- Rigid pipe from a sprayer's spout to its nozzle, 79.5 mm long, carrying liquid at 3 bar.
- Positions are from the rear end.
- Rear: a plastic adapter is moulded around the first 19 mm; the pipe must not turn or pull out.
- Front: a nozzle cap with a 10 mm skirt bore and an M9 x 0.75 thread. Screwed home, its inner step stops at 68.5 mm and its open end lies at 63 mm. It is turned by hand between mist and jet, and must seal on an O-ring of 7.5 x 1.5 mm and hold its setting.
- Inside the front end: a plastic tip with two sprung legs, 5.3 mm across and 6.7 mm over their barbs. The barbs' holding faces lie 15.2 mm in from the front, and the legs end 2 mm further in. It needs 0.2 mm of float.
- Pressure pushes the cap off with about 24 N.
- Exposed to cleaners and oils; 100,000 wanted each year.

Free-cutting brass, as drawn tube of 10 x 6 mm, needs cutting only at its ends, so the lance is turned from it, the rear end first.

At the rear, two grooves, 2 mm wide and 8.8 mm across, hold the adapter lengthwise, and a knurl between them stops it turning.

At the front, a 9.9 mm land slides in the cap's skirt. Its O-ring groove has a 7.6 mm root, which leaves 1.2 mm for the 1.5 mm cord: a 20% squeeze that seals and also holds the cap's setting by friction. The land ends in a shoulder at 68.5 mm, where the cap stops. A relief groove follows, so the M9 x 0.75 thread can be cut cleanly.

An inner groove, 7.2 mm across, starts 15 mm from the front and catches the tip's barbs. Its front edge lies 1 mm behind the O-ring groove, because the wall there is already down to 0.8 mm.

The part in FreeCAD (millimetres):

```python
"""Lance. Its origin lies on its rear end."""

import FreeCAD as App
import Part
from FreeCAD import Vector

CHAMFER = 0.5  # at the start of each cut male thread
GROOVE_W = 2
LANCE_D = 10
LANCE_AT, LANCE_END, LANCE_BORE, ANCHORS, ANCHOR_D = 60, 139.5, 6, (4, 12), 8.8
LAND_D, LAND_EDGE, NOZZLE_GROOVE_AT, NOZZLE_GROOVE_D = 9.9, 0.2, 125.5, 7.6
NOZZLE_D = 9
NOZZLE_RELIEF_AT = 128.5
NOZZLE_RELIEF_D = 7.9
CAP_AT = 123
CATCH_DEPTH = 15
CATCH_D = 7.2

length, land, relief = LANCE_END - LANCE_AT, CAP_AT - LANCE_AT, NOZZLE_RELIEF_AT - LANCE_AT
r, thread_r = LANCE_D / 2, NOZZLE_D / 2
grooves = [*((ANCHOR_D, at) for at in ANCHORS), (NOZZLE_GROOVE_D, NOZZLE_GROOVE_AT - LANCE_AT), (NOZZLE_RELIEF_D, relief)]

# The knurl between the anchor grooves, which keys the lance in the adapter, is drawn smooth
lance = Part.makeCylinder(r, land).multiFuse([
    Part.makeCylinder(LAND_D / 2, relief - LAND_EDGE - land, Vector(0, 0, land)),
    Part.makeCone(LAND_D / 2, LAND_D / 2 - LAND_EDGE, LAND_EDGE, Vector(0, 0, relief - LAND_EDGE)),
    Part.makeCylinder(thread_r, length - CHAMFER - relief, Vector(0, 0, relief)),
    Part.makeCone(thread_r, thread_r - CHAMFER, CHAMFER, Vector(0, 0, length - CHAMFER)),
])
for d, start in grooves:
    ring = Part.makeCylinder(LANCE_D, GROOVE_W, Vector(0, 0, start))
    lance = lance.cut(ring.cut(Part.makeCylinder(d / 2, GROOVE_W, Vector(0, 0, start))))
lance = lance.cut(Part.makeCylinder(LANCE_BORE / 2, length))

# The groove that catches the swirl tip's barbs
lance = lance.cut(Part.makeCylinder(CATCH_D / 2, GROOVE_W, Vector(0, 0, length - CATCH_DEPTH - GROOVE_W)))

result = lance.removeSplitter()
Part.show(result)
```
